- Turns the disc of a vacuum butterfly valve through 90° and carries its lever. 3,000 a year.
- Datum: where stem and gas bore cross; distances run toward the lever.
- Stainless body, gas bore 17.2 mm. Lever side: a 5 mm hole, then 10 mm from 11.2 mm out to a flat at 18.5 mm, with a recess 16 mm wide and 1.1 mm deep. Far side: a blind 3 mm hole, 8 to 13 mm from the datum.
- Two 7 mm washers on the flat, centred at radius 10 mm, overlap the recess.
- Disc: flat underside 1.5 mm from the stem's axis, M2.5 screw at the datum, 16 N of air load.
- O-ring 7.5 x 1.5 mm.
- Hub: 10 mm bore from 19.2 mm; a cover closes it at 36.2 mm. The lever's M5 thread crosses the axis at 23.7 mm, tilted 20° outward and parallel to the disc. End stops act on the hub.

The stem goes in from the lever's side, so from the collar inward each step is smaller than the one behind it. Phosphor bronze runs in the stainless body without seizing. The stem is turned, then milled to a blade and cross-drilled.

- **Pivot:** 2.96 mm across in the blind hole. As that hole does not break through, only the lever's side needs a seal.
- **Blade:** 3 mm thick, milled from a 4.9 mm shank that passes the 5 mm hole. The disc is screwed on afterwards. Under 16 N the bending is about 80 N·mm; with 2.4 mm³ left beside the screw's hole, that is 33 MPa.
- **O-ring groove:** 7.6 mm across in a 10 mm hole. The room is 1.2 mm for a 1.5 mm cord, a squeeze of 20%.
- **Collar:** 15.8 mm across, in the recess under the washers, with 0.03 mm of play on each side. It keeps outside air pressure from pushing the stem in, and the washers keep it from coming out.
- **Lever end:** 9.96 mm across up to 34 mm, tapped M5 at 20°.

CAD program (OpenSCAD, mm):

```openscad
// Valve stem.

$fn = 96;

EPS = 0.01;
GAP = 0.03;
PLAY = 0.04;
VALVE_FLAT = 18.5;
STEM_D = 10;
BLADE_T = 3;
BLADE_END = 8;
STEM_RING_Z = 14.5;
PIVOT_D = 3;
PIVOT_END = 12.5;
COLLAR_D = 16;
COLLAR_T = 1.1;
HUB_Z = VALVE_FLAT + 0.7;
LEVER_Z = 4.5;
LEVER_TILT = 20;
STEM_R = (STEM_D - PLAY) / 2;
STEM = [
    [0, -PIVOT_END], [1.1, -PIVOT_END],
    [(PIVOT_D - PLAY) / 2, 0.5 - PIVOT_END], [(PIVOT_D - PLAY) / 2, -7],
    [2.45, -7], [2.45, 11.5], [STEM_R, 11.5],
    [STEM_R, STEM_RING_Z - 1], [3.8, STEM_RING_Z - 1],
    [3.8, STEM_RING_Z + 1], [STEM_R, STEM_RING_Z + 1],
    [STEM_R, VALVE_FLAT - COLLAR_T + GAP],
    [COLLAR_D / 2 - 0.1, VALVE_FLAT - COLLAR_T + GAP],
    [COLLAR_D / 2 - 0.1, VALVE_FLAT - GAP],
    [STEM_R, VALVE_FLAT - GAP], [STEM_R, 34], [0, 34]
];

// A drilled hole along +z, with the cone of the drill's tip at its end.
module drill(d, depth) {
    rotate_extrude()
        polygon([[0, -EPS], [d / 2, -EPS], [d / 2, depth], [0, depth + d / 2 * tan(20)]]);
}

// A tapped hole along +z, with the pilot drill going two pitches deeper.
module tap(d, depth, pitch) {
    translate([0, 0, -EPS])
        cylinder(d = d, h = depth + EPS);
    drill(d - pitch, depth + 2 * pitch);
}

module stem() {
    difference() {
        rotate_extrude()
            polygon(STEM);

        // flats of the blade
        for (side = [-1, 1])
            translate([0, side * (BLADE_T + 3) / 2, 0])
                cube([6, 3, 2 * BLADE_END], center = true);

        // hole through the blade
        translate([0, BLADE_T / 2, 0])
            rotate([90, 0, 0])
                drill(2.7, BLADE_T + 1);

        // tilted M5 thread for the lever
        translate([0, 0, HUB_Z + LEVER_Z])
            rotate([0, -90 - LEVER_TILT, 0])
                translate([0, 0, -6.5])
                    tap(5, 15, 0.8);
    }
}

stem();
```
